This part hangs the slotted arc of a soldering iron from the clamp on the robot's vertical shaft. Take the arc's centre as datum, x to the right and z up. The clamp's flat front face covers z 111 to 123 and has M4 threads at x -7 and 13, z 117. The arc stands in front, a band from radius 89 to 111, with M3 threads at radii 92.4 and 107.6, at 4 degrees left and 8 degrees right of upright. If the iron is driven into the work, 126 N pushes up at its tip, 46 mm ahead of the clamp's face. Flux and warmth rise past it. Each robot has one, which makes 300 a year.

Clamp and arc lie at different heights, so one flat plate can join them: the clamp to its back, the arc to its front. It is milled from 6061, 36 x 49 mm and 8 mm thick.

The screws go in from opposite sides. The two M4 heads are sunk in the front face at z 117, just above the arc. The four M3 heads are sunk in the back face, just below the clamp. Neither set stands in the way of the other piece, and both pieces seat on flat metal.

The crash load is 42 mm ahead of the plate's middle: 126 x 42 = 5.3 N m. Through the M4 row, with the full width of both sunk heads left out, the section modulus is about 190 mm³ and the stress 27 MPa. The thickness also leaves room for the M4 heads, which are about 2.5 mm deep. The lower corners are cut back 4 mm.

The model, in build123d:

```python
"""Hanger. The origin is at the arc's centre, on the plate's back, with x to the right, y upward (the brief's z) and z forward.

ARC_Z and HANGER_Z are heights above the point of the iron's tip.
"""

from math import cos, radians, sin
from build123d import *

UP = (0, 0, 1)
DOWN = (0, 0, -1)
BOTH = (-1, 1)
CLEAR = {3: 3.4, 4: 4.5, 5: 5.5, 6: 6.6}
ARC_Z = 35
ARC_R = 100
ARC_HOLE_OFF = 7.6
ARC_FIX = (-4, 8)
HANGER_T, HANGER_X, HANGER_Z, HANGER_SCREWS = 8, (-14, 22), (109, 158), (-7, 13)
COLLET_H = 12


def seats(points, way):
    """A place at each point, with its z along way."""
    return [Location(Plane(p, z_dir=way)) for p in points]


def at_z(points, z):
    return [(x, y, z) for x, y in points]


def patch(x, y, mode=Mode.ADD):
    """A rectangle between the given limits."""
    with Locations((min(x), min(y))):
        Rectangle(abs(x[1] - x[0]), abs(y[1] - y[0]), align=Align.MIN, mode=mode)


def drill(points, way, d, depth):
    """Holes into a face that looks along way."""
    with Locations(*seats(points, way)):
        Cylinder(d / 2, depth, align=(Align.CENTER, Align.CENTER, Align.MAX), mode=Mode.SUBTRACT)


def funnel(points, way, d, mouth):
    """A 90 degree cone from mouth down to the hole's d."""
    with Locations(*seats(points, way)):
        Cone(d / 2, mouth / 2, (mouth - d) / 2, align=(Align.CENTER, Align.CENTER, Align.MAX), mode=Mode.SUBTRACT)


def countersink(points, way, m, depth):
    """For ISO 10642 screws."""
    drill(points, way, CLEAR[m], depth)
    funnel(points, way, CLEAR[m], 2.24 * m)


def polar(r, angle):
    """A point at an angle from upright, toward +x."""
    return r * sin(radians(angle)), r * cos(radians(angle))


ARC_FIXINGS = [polar(ARC_R + s * ARC_HOLE_OFF, a) for a in ARC_FIX for s in BOTH]

with BuildPart() as part:
    with BuildSketch() as outline:
        patch(HANGER_X, [z - ARC_Z for z in HANGER_Z])
        chamfer(outline.vertices().group_by(Axis.Y)[0], 4)
    extrude(amount=HANGER_T)
    countersink([(x, HANGER_Z[1] - COLLET_H / 2 - ARC_Z, HANGER_T) for x in HANGER_SCREWS], UP, 4, HANGER_T)
    countersink(at_z(ARC_FIXINGS, 0), DOWN, 3, HANGER_T)

result = part.part
```
